A drone's arm is an open channel with a motor standing in its end. Design what closes both, and what the craft lands on at this corner. Datum: arm hinge axis, x outward, z up from the arm's riding face, craft upside down (mm).

- Channel: 7.8 wide, y −2.6 to 5.2. Its edge is at z 2.65, rising to 5.15 between x 30.5 and 37. Up to x 4.6 it stands 5.2 high; up to x 9, and on a rib to x 16, 3.85.
- Screw point for a 1.4 screw at (18.6, 1.3). Two stacked 0.65 leads beside it, on a ledge at z 1.5, need strain relief.
- Motor: 7.0 can on (44.7, 1.3), its end at z 16.3. The leads leave there for the channel. It needs air.
- A sprung loop at x 49.65 has a window 2.2 wide, closed above z 7.65.
- Ground plane: z 19.5.
- A blade guard's pin, 1.0 × 2, enters from above at x 35.8.

The craft weighs 69 g. 200,000 a year.

One ABS moulding can do all these jobs, because every feature draws in the same direction.

The lid is 1.2 mm thick and follows the channel's crank, on whose slope it thins to 0.9 mm. At the motor it becomes a cap with walls of about 1.1 mm, and a small post inside ends 0.2 mm above the can, so the motor cannot leave its seat. Three slots in the cap's end let air through. A hump on the inboard side, 2 mm wide inside, brings the two leads down into the channel.

One screw holds the inner end, on a pad 1.2 mm thick. The pad's underside leaves 1.15 mm above the ledge for 1.3 mm of leads, so it squeezes them by 0.15 mm and takes any pull. The outer end needs no screw: a 0.3 mm barb snaps into the loop.

A 4.2 mm foot, 1.3 mm high, brings the cap to the ground plane. The guard's socket is 3.1 mm across, bored 1.0 mm and 2.1 mm deep.

The model, in CadQuery:

```python
"""Rear right cover."""

import math
import cadquery as cq

WALL, SMALL_WALL = 1.1, 1.2  # of the hump's sides; of the lid, the screw's pad and the cap's end
DRAFT = 0.8
PLAY = 0.1
CLEAR_D = 1.6
WELL_D = 3.1
ARM_LENGTH, ARM_OFFSET, ARM_W, ARM_H, ARM_SEAM = 44.7, 1.3, 7.8, 5.2, 2.65
ARM_IN, ARM_OUT = ARM_OFFSET - ARM_W / 2, ARM_OFFSET + ARM_W / 2
ROOT_END = 4.6
CRANK_X = (30.5, 37.0)
REAR = dict(rise=2.5, screw_x=18.6, pod_z=-4.3)
COVER_SCREW_Z = ARM_SEAM + SMALL_WALL
DEEP_END, SCREW_PAD = 9, 5.0
POD_H, POD_D, POD_END_D, COLLAR_D = 22.5, 9.45, 9.2, 9.8
POD_LIP = 0.6
POD_SLOT_W, POD_SLOT_H, POD_SLOT_ANGLES = 1.8, 4.9, (15, 105, -75)
HUMP_REACH, HUMP_W, HUMP_ROUND = 6.4, 4.2, 1.2
SOCKET_BACK, SOCKET_D, SOCKET_BORE, SOCKET_H = 8.9, 3.1, 1.0, 3.3
FOOT_D, FOOT_H = 4.2, 1.3
CLIP_IN = 4.95
CLIP_WINDOW = 2.2
CLIP_CATCH = 2.5
BARB = 0.3
CLIP_PLAY = 0.2
MOTOR_D = 7.0
MOTOR_L = 20.0

POD = (ARM_LENGTH, ARM_OFFSET)
CHANNEL = (ARM_IN + SMALL_WALL, ARM_OUT - SMALL_WALL)


def lean(height, draft=DRAFT):
    return abs(height) * math.tan(math.radians(draft))


def block(xs, ys, zs):
    size = (xs[1] - xs[0], ys[1] - ys[0], zs[1] - zs[0])
    return cq.Workplane("XY", origin=(xs[0], ys[0], zs[0])).box(*size, centered=False)


def tapered(size, at, z0, z1, draft=DRAFT):
    """A rectangle on z0, drawn to z1; it narrows on the way by the draft."""
    by = lean(z1 - z0, draft)
    return (
        cq.Workplane("XY", origin=(*at, z0))
        .rect(*size)
        .workplane(offset=z1 - z0)
        .rect(size[0] - 2 * by, size[1] - 2 * by)
        .loft(ruled=True)
    )


def spun(profile, at):
    """A profile (r, z), revolved about the vertical through a point."""
    return cq.Workplane("XZ", origin=(*at, 0)).polyline(profile).close().revolve(360, (0, 0, 0), (0, 1, 0))


def band(x0, zs, ys):
    """A strip of the arm's side view between two heights; it follows the crank in two arcs."""
    rise, knee = REAR["rise"], sum(CRANK_X) / 2
    low, high = zs
    return (
        cq.Workplane("XZ", origin=(0, ys[1], 0))
        .moveTo(x0, low)
        .lineTo(CRANK_X[0], low)
        .tangentArcPoint((knee, low + rise / 2), relative=False)
        .tangentArcPoint((CRANK_X[1], low + rise), relative=False)
        .lineTo(ARM_LENGTH, low + rise)
        .lineTo(ARM_LENGTH, high + rise)
        .lineTo(CRANK_X[1], high + rise)
        .tangentArcPoint((knee, high + rise / 2), relative=False)
        .tangentArcPoint((CRANK_X[0], high), relative=False)
        .lineTo(x0, high)
        .close()
        .extrude(ys[1] - ys[0])
    )


def on_top_side(edge):
    """Whether an edge of the bar runs along one of its upper corners."""
    c = edge.Center()
    part = min(max((c.x - CRANK_X[0]) / (CRANK_X[1] - CRANK_X[0]), 0), 1)
    return abs(c.y - ARM_OFFSET) > 1 and abs(c.z - ARM_H - REAR["rise"] * part) < 0.5


top, seam, deck = REAR["pod_z"] + POD_H, ARM_SEAM + REAR["rise"], ARM_H + REAR["rise"]
start = ROOT_END + PLAY
screw, socket = (REAR["screw_x"], ARM_OFFSET), (ARM_LENGTH - SOCKET_BACK, ARM_OFFSET)

# the arm's bar, with round edges on its outer side
cover = band(start, (ARM_SEAM, ARM_H), (ARM_IN, ARM_OUT)).edges().filter(on_top_side).fillet(0.5)
cover = cover.cut(band(start, (ARM_SEAM - 0.1, ARM_H - SMALL_WALL), CHANNEL))
# a lid on the arm's deep root
cover = cover.cut(block((ROOT_END - 1, DEEP_END), (ARM_IN, ARM_OUT), (ARM_SEAM, ARM_H - SMALL_WALL)))

# screw pad
cover = cover.union(
    block((screw[0] - SCREW_PAD / 2, screw[0] + SCREW_PAD / 2), CHANNEL, (ARM_SEAM, ARM_H - 0.5))
)
cover = cover.cut(
    cq.Workplane("XY", origin=(*screw, COVER_SCREW_Z)).circle(WELL_D / 2).extrude(ARM_H - COVER_SCREW_Z)
)
cover = cover.cut(cq.Workplane("XY", origin=(*screw, ARM_SEAM)).circle(CLEAR_D / 2).extrude(ARM_H - ARM_SEAM))

# motor cap
cover = cover.union(
    spun(
        [
            (0, seam),
            (COLLAR_D / 2, seam),
            (COLLAR_D / 2, seam + 1.6),
            (POD_D / 2, seam + 2.0),
            (POD_END_D / 2, top - 0.3),
            (POD_END_D / 2 - 0.3, top),
            (0, top),
        ],
        POD,
    )
)

# hump for the leads
hump_z = deck - SMALL_WALL
shrink = lean(top - hump_z)
hump_root = cq.Sketch().rect(HUMP_REACH - 1, HUMP_W).vertices().fillet(HUMP_ROUND + shrink)
hump_top = (
    cq.Sketch().rect(HUMP_REACH - 1 - 2 * shrink, HUMP_W - 2 * shrink).vertices().fillet(HUMP_ROUND)
)
hump = (
    cq.Workplane("XY", origin=(ARM_LENGTH - (HUMP_REACH + 1) / 2, ARM_OFFSET, hump_z))
    .placeSketch(hump_root, hump_top.moved(cq.Location(cq.Vector(0, 0, top - hump_z))))
    .loft(ruled=True)
    .faces(">Z")
    .edges()
    .fillet(HUMP_ROUND - 0.4)
)
cover = cover.union(hump)

# guard socket
socket_z = (deck - 0.9, deck + SOCKET_H)
cover = cover.union(
    spun(
        [
            (0, socket_z[0]),
            (SOCKET_D / 2, socket_z[0]),
            (SOCKET_D / 2 - lean(socket_z[1] - socket_z[0]), socket_z[1]),
            (0, socket_z[1]),
        ],
        socket,
    )
)
cover = cover.cut(
    cq.Workplane("XY", origin=(*socket, deck + 1.2)).circle(SOCKET_BORE / 2).extrude(SOCKET_H - 1.2)
)

# foot
cover = cover.union(
    spun(
        [
            (0, top),
            (FOOT_D / 2, top),
            (FOOT_D / 2, top + FOOT_H - 0.4),
            (FOOT_D / 2 - 0.4, top + FOOT_H),
            (0, top + FOOT_H),
        ],
        POD,
    )
)

# room for the motor and its leads
ceiling, can_end = top - SMALL_WALL, REAR["pod_z"] + POD_LIP + MOTOR_L + 2 * PLAY
cover = cover.cut(
    spun(
        [
            (0, seam),
            (MOTOR_D / 2 + 0.4, seam),
            (MOTOR_D / 2 + 0.14, seam + 0.3),
            (MOTOR_D / 2 + 0.02, ceiling),
            (0, ceiling),
        ],
        POD,
    )
)
leads_x = (ARM_LENGTH - HUMP_REACH + SMALL_WALL, ARM_LENGTH - 2)
cover = cover.cut(
    tapered((leads_x[1] - leads_x[0], HUMP_W - 2 * WALL), (sum(leads_x) / 2, ARM_OFFSET), seam, ceiling)
)
cover = cover.union(
    cq.Workplane("XY", origin=(*POD, can_end)).circle(1.0).extrude(ceiling - can_end)
)  # holds the can down

# cooling slots
slot_x = (MOTOR_D / 2 - 0.45, COLLAR_D / 2 + 0.3)
slot = tapered(
    (slot_x[1] - slot_x[0], POD_SLOT_W),
    (POD[0] + sum(slot_x) / 2, POD[1]),
    top + 0.1,
    top - POD_SLOT_H,
    1.5,
)
for angle in POD_SLOT_ANGLES:
    cover = cover.cut(slot.rotate((*POD, 0), (*POD, 1), angle))

# clip
x, catch = ARM_LENGTH + CLIP_IN + BARB, seam + CLIP_CATCH - CLIP_PLAY
cover = cover.union(
    cq.Workplane("XZ", origin=(0, ARM_OFFSET, 0))
    .polyline(
        [
            (ARM_LENGTH + 4.2, catch - 1.6),
            (x - 0.5, catch - 1.6),
            (x, catch - 0.4),
            (x, catch),
            (ARM_LENGTH + 4.2, catch),
        ]
    )
    .close()
    .extrude((CLIP_WINDOW - 0.4) / 2, both=True)
)

result = cover
```
